- Part of a red pattern on the front of a blue toy accordion bellows. The pattern calls for a bar 110 mm long, centred on the ridge.
- The ridge is a cloth fold with an outside radius of 0.95 mm. Its two flanks run 11 mm inwards to the valleys.
- Neighbouring ridges are 3.1 mm away when shut and carry bars too, so this one may reach 1.55 mm from its ridge's axis.
- Covers at the bellows' corners leave 133 mm free between them.
- In play the ridges spread to 12.4 mm apart, and the flanks must stay free to open.
- Two a toy, 200,000 a year.

The bar has to bend with its ridge, so it is a strip of red cloth, 0.25 mm thick, glued on. It is cut to length and folded once, and its ends stay open.

Over the 0.95 mm fold it reaches 1.2 mm from the axis. Two neighbouring bars therefore keep 3.1 − 2.4 = 0.7 mm between them when the bellows are shut.

Each leg runs 4 mm down a flank. That gives the glue a hold on both sides of the ridge and leaves the remaining 7 mm and the valley bare, so the tape never ties two ridges together. The flat strip is 2 x 4 + π x 1.075 = 11.4 mm wide.

The model, in FreeCAD:

```python
"""Overlay tape 110."""

import FreeCAD as App
import Part
from FreeCAD import Vector

RIDGE_R = 0.95
CLOTH = 0.25
TAPE_LEG = 4
TAPE_SHORTEST = 25
TAPE_STEP = 17


def fold(r, thick, leg):
    """Section of a sheet folded double round a radius r; its legs run toward -Y."""
    outer = r + thick
    edges = [
        Part.LineSegment(Vector(0, -leg, outer), Vector(0, 0, outer)),
        Part.Arc(Vector(0, 0, outer), Vector(0, outer, 0), Vector(0, 0, -outer)),
        Part.LineSegment(Vector(0, 0, -outer), Vector(0, -leg, -outer)),
        Part.LineSegment(Vector(0, -leg, -outer), Vector(0, -leg, -r)),
        Part.LineSegment(Vector(0, -leg, -r), Vector(0, 0, -r)),
        Part.Arc(Vector(0, 0, -r), Vector(0, r, 0), Vector(0, 0, r)),
        Part.LineSegment(Vector(0, 0, r), Vector(0, -leg, r)),
        Part.LineSegment(Vector(0, -leg, r), Vector(0, -leg, outer)),
    ]
    return Part.Face(Part.Wire([e.toShape() for e in edges]))


def overlay_tape(steps):
    """An open-ended strip over one ridge."""
    half = (TAPE_SHORTEST + steps * TAPE_STEP) / 2
    section = fold(RIDGE_R, CLOTH, TAPE_LEG)
    section.translate(Vector(-half, 0, 0))
    return section.extrude(Vector(2 * half, 0, 0))


result = overlay_tape(5)
Part.show(result)
```
